Each year 1,000 of these are needed to guide the stem of a mower's front caster, which turns with the caster and lets it drop 8 mm when the nose is lifted. Take the lower face of the lower bearing as zero. Two 6004 bearings, with 20 mm bores, lie at 0 to 12 and 36 to 48 mm; the part turns with their inner rings, whose shoulders are about 27 mm across. The stem's journal measures 16.9 mm. On the ground, a 30 mm collar on the stem pushes up from below with as much as 500 N; off the ground, a 22 mm circlip on the stem comes down from above and carries the caster. Kerb blows add a bending moment of 80 N m at the lower end. Grass, dust and hose water are about, and grease is allowed.

Sliding under load in grease, with grit about, suits phosphor bronze against a steel stem. I turn it from bar, with seat and bore in one chucking so that they run true to each other.

The body is 20.012 mm, a light press in both inner rings, and the bore is 17 mm. That leaves 0.1 mm of play on the stem, less what pressing in takes, and a wall of 1.5 mm.

One long bush through both bearings spreads the 80 N m over 51 mm of bore; two short ones would have to be lined up. At the bottom a flange of 26 x 2 mm lies between the stem's collar and the inner ring. It carries 500 N at about 2 MPa and stays within the ring's shoulder. The top stands 1 mm proud of the upper ring, so the circlip lands on bronze and not on the bearing.

The model, in CadQuery:

```python
"""Stem bush."""

import cadquery as cq

SWIVEL_BEARING, SWIVEL_BEARINGS_AT = (20, 42, 12), (7, 43)  # 6004
STEM_D, STEM_FLANGE = 17, (26, 2)  # the stem slides in a flanged bush that is pressed through both inner rings

STEM_BUSH_L = SWIVEL_BEARINGS_AT[1] + SWIVEL_BEARING[2] - SWIVEL_BEARINGS_AT[0] + 1

result = (
    cq.Workplane("XY")
    .circle((SWIVEL_BEARING[0] + 0.012) / 2)
    .extrude(STEM_BUSH_L)
    .union(cq.Workplane("XY").circle(STEM_FLANGE[0] / 2).extrude(-STEM_FLANGE[1]))
    .faces("<Z or >Z")
    .edges()
    .chamfer(0.5)
    .faces(">Z")
    .workplane(origin=(0, 0, 0))
    .hole(STEM_D)
    .faces("<Z or >Z")
    .edges(cq.selectors.RadiusNthSelector(0))
    .chamfer(0.4)
)
```
